Please draw the driver's compartment for a toy van, seen and poked at through unglazed windows. In mm, x is right, y forward and z up from the ground.

It rests on the front wheel wells, whose crowns are at z 85.2, and on base towers of that height at (±40, 49). Kitchen bosses press on it from above at the same two points, ending at z 87.2. Screws of 2.9 mm pass through. A third tower ends at (−43, 109, 104). There the steering column, 7.6 square at its top and 7.3 at its foot, stands with its foot at z 106, must not turn, and is screwed from below.

The shell's inner faces are at x ±89 and y 141.7 at floor level, leaning inward as they rise. The windscreen's sill is at z 112, and those of the side windows at z 114. The kitchen's front edge is at y 58, and its underside at z 95, but along that edge a wall 1.6 mm thick hangs down to z 87.5.

60,000 a year. Children may pull the seats with 90 N.

Floor, seats, console and dashboard are steps of one 2 mm skin, so a straight-pull mould makes the whole compartment in PP and nothing on it can come loose. All steps are drafted upward and hollow below.

The floor fills the 2 mm between the towers and the kitchen's bosses and is clamped there. Its rear edge runs back to y 44, under the kitchen. Three 3.3 mm holes pass the screws.

The dashboard's top at z 106 stays below the windscreen's sill, so its radio and slatted vents can be seen. A square socket, 3 mm deep and 7.8 mm wide at its floor, keeps the column, 7.3 mm wide at its foot, from turning more than about 5° either way. That is a miss, as the column must not turn at all: the socket must be narrowed to 7.4 mm at its mouth and 7.2 mm at its floor, so that the screw draws the foot in and wedges it tight.

The seats are 48 mm wide and begin at y 59.5, clear of the kitchen. Their backs rise to z 132, into view of the side windows. A cup holder is sunk in the console between them.

Nothing locates the piece sideways before the screws go in.

The part in FreeCAD (millimetres):

```python
"""Cab."""

import math

import FreeCAD as App
import Part
from FreeCAD import Vector

WALL, SKIN, DRAFT = 2.2, 2, 2  # walls of the shells and of the inserts, degrees
GAP, PLAY = 0.3, 0.2  # between mouldings, and at keys and snaps
TYRE_D = 80
AXLE_Z = TYRE_D / 2
ARCH_R = 43
SILL = 49
ROOF = 174
HALF, CORNER_R, NOSE_BOW = 93, 25, 10
SIDE_LEAN, SIDE_TAPER = 2.2, 0.3
NOSE = {31: 147.5, SILL: 146, 67: 145, 85: 144, 103: 141, 121: 134, 139: 127.5, 157: 122.5, ROOF: 118}  # height: y of the front
CAB_Z, DASH_Y, DASH_Z, CAB_BACK = AXLE_Z + ARCH_R + WALL, 96, 106, 44
SEAT_X, SEAT_W, SEAT_Y, SEAT_Z, BACK_Z, CONSOLE_W, CONSOLE_Z, CUP_HOLDER = 43, 48, (59.5, 86), 99, 132, 28, 103, (0, 70.5)
VENT, SLATS, RADIO = (67, 80, 102, 116.5), 4, (22, 57, 104, 115)
COLUMN = (-SEAT_X, 109, DASH_Z)
COLUMN_W = 7.6
CLEAR_D = 3.3
CAB_SCREWS = [(x, 49, CAB_Z) for x in (-40, 40)]
COLUMN_SCREW = (*COLUMN[:2], DASH_Z - SKIN)
UP = Vector(0, 0, 1)


def slope(degrees):
    return math.tan(math.radians(degrees))


def side(y, z):
    """x of the body's right side."""
    return HALF - y * slope(SIDE_TAPER) - (z - SILL) * slope(SIDE_LEAN)


def plan(z, inset=0):
    """The body's outline at height z, drawn in by inset, from CAB_BACK forward."""
    low = max(h for h in NOSE if h <= z and h < ROOF)
    high = min(h for h in NOSE if h > low)
    nose = NOSE[low] + (NOSE[high] - NOSE[low]) * (z - low) / (high - low) - inset
    xf = side(nose - NOSE_BOW, z) - inset
    nose_r = (xf**2 + NOSE_BOW**2) / (2 * NOSE_BOW)
    nose_y = nose - nose_r  # centre of the bow

    # each corner's centre lies r inside both the side and the bow
    r = CORNER_R - inset
    reach = nose_r - r
    across = (side(nose_y, z) - inset) * math.cos(math.radians(SIDE_TAPER)) - r
    turn = SIDE_TAPER + math.degrees(math.acos(across / reach))
    x = reach * math.cos(math.radians(turn))
    y = nose_y + reach * math.sin(math.radians(turn))
    arcs = [
        Part.makeCircle(r, Vector(x, y, z), UP, SIDE_TAPER, turn),
        Part.makeCircle(nose_r, Vector(0, nose_y, z), UP, turn, 180 - turn),
        Part.makeCircle(r, Vector(-x, y, z), UP, 180 - turn, 180 - SIDE_TAPER),
    ]
    xb = side(CAB_BACK, z) - inset
    back = Part.makePolygon([
        arcs[-1].Vertexes[-1].Point,
        Vector(-xb, CAB_BACK, z),
        Vector(xb, CAB_BACK, z),
        arcs[0].Vertexes[0].Point,
    ])
    return Part.Wire(arcs + back.Edges)


def band(z0, z1, inset):
    """A slice of the body's form between two heights."""
    return Part.makeLoft([plan(z, inset) for z in (z0, z1)], True, True)


def within(oblong, by):
    x0, x1, y0, y1 = oblong
    return x0 + by, x1 - by, y0 + by, y1 - by


def rectangle(oblong, z, r=0):
    """A level rectangle with corners r."""
    x0, x1, y0, y1 = within(oblong, r)
    corners = [Vector(x1, y1, z), Vector(x0, y1, z), Vector(x0, y0, z), Vector(x1, y0, z)]
    if not r:
        return Part.makePolygon(corners + corners[:1])
    arcs = [Part.makeCircle(r, c, UP, 90 * k, 90 * k + 90) for k, c in enumerate(corners)]
    edges = []
    for arc, following in zip(arcs, arcs[1:] + arcs[:1]):
        edges += [arc, Part.makeLine(arc.Vertexes[-1].Point, following.Vertexes[0].Point)]
    return Part.Wire(edges)


def round_end(block, z, edge):
    """Round the edges of the block's end at height z."""
    rim = [e for e in block.Edges if all(abs(v.Z - z) < 1e-5 for v in e.Vertexes)]
    return block.makeFillet(edge, rim)


def pad(x0, x1, y0, y1, z0, z1, r=0, edge=0, angle=DRAFT):
    """A drafted block with corners r, its far edge rounded."""
    oblong = (x0, x1, y0, y1)
    draw = abs(z1 - z0) * slope(angle)
    far = rectangle(within(oblong, draw), z1, r - draw if r else 0)
    block = Part.makeLoft([rectangle(oblong, z0, r), far], True, True)
    if edge:
        block = round_end(block, z1, edge)
    return block


def post(x, y, z0, z1, d, edge=0):
    """A drafted round, d across at z0."""
    height = abs(z1 - z0)
    way = Vector(0, 0, 1 if z1 > z0 else -1)
    block = Part.makeCone(d / 2, d / 2 - height * slope(DRAFT), height, Vector(x, y, z0), way)
    if edge:
        block = round_end(block, z1, edge)
    return block


def dish(oblong, z0, z1, floor):
    """A tray with a rim, and its floor at that height."""
    return pad(*oblong, z0, z1, 2.5, 0.4).cut(pad(*within(oblong, 1.6), z1, floor, 1.1))


def mirrored(shape):
    return shape.mirror(Vector(0, 0, 0), Vector(1, 0, 0))


def screw_hole(x, y, z):
    return Part.makeCylinder(CLEAR_D / 2, SKIN, Vector(x, y, z))


def cab_furniture(inset, foot):
    """Dashboard, two seats and the console between them, drawn in by inset."""
    seat = (SEAT_X - SEAT_W / 2, SEAT_X + SEAT_W / 2, *SEAT_Y)
    back = within((*seat[:3], SEAT_Y[0] + 12), 0.6)
    dash = band(foot, DASH_Z, WALL + 0.7 + inset).common(
        pad(-110, 110, DASH_Y + inset, 170, foot, DASH_Z - inset, 8, 5 - inset, 4)
    )
    cushion, rest = [
        pad(*within(oblong, inset), foot, top - inset, 5.2 - inset, 3 - inset)
        for oblong, top in ((seat, SEAT_Z), (back, BACK_Z))
    ]
    seat_block = cushion.fuse(rest)
    console = pad(
        *within((-CONSOLE_W / 2, CONSOLE_W / 2, *SEAT_Y), inset), foot, CONSOLE_Z - inset, 4 - inset, 2.6 - inset
    )
    return dash.multiFuse([seat_block, mirrored(seat_block), console])


floor, (x0, x1, y0, y1) = CAB_Z + SKIN, within(VENT, 2.5)

cab = band(CAB_Z, floor, WALL + GAP)
cab = cab.fuse(cab_furniture(0, floor)).cut(cab_furniture(SKIN, CAB_Z))
cab = cab.fuse(post(*CUP_HOLDER, CONSOLE_Z - 1, CONSOLE_Z - 10, 12.5))
cab = cab.cut(post(*CUP_HOLDER, CONSOLE_Z, CONSOLE_Z - 8, 9))

# slatted vents and the radio with its knobs
vent = dish(VENT, DASH_Z, DASH_Z + 1.2, DASH_Z + 0.2)
for k in range(SLATS):
    y = y0 + k * (y1 - y0 - 1) / (SLATS - 1)
    vent = vent.fuse(pad(x0, x1, y, y + 1, DASH_Z, DASH_Z + 0.9))
vent = vent.removeSplitter()
cab = cab.fuse(vent).fuse(mirrored(vent))
cab = cab.fuse(pad(*RADIO, DASH_Z, DASH_Z + 1, 2.5, 0.4))
for x in within(RADIO, 4.5)[:2]:
    cab = cab.fuse(post(x, sum(RADIO[2:]) / 2, DASH_Z, DASH_Z + 2.2, 4, 0.6))

# a square socket for the steering column's foot, still too wide to hold it without play
socket = dish(within((0, 0, 0, 0), -COLUMN_W / 2 - PLAY - 1.6), 0, 3, 0)
cab = cab.fuse(socket.translated(Vector(*COLUMN)))
for spot in [*CAB_SCREWS, COLUMN_SCREW]:
    cab = cab.cut(screw_hole(*spot))

result = cab.removeSplitter()
Part.show(result)
```
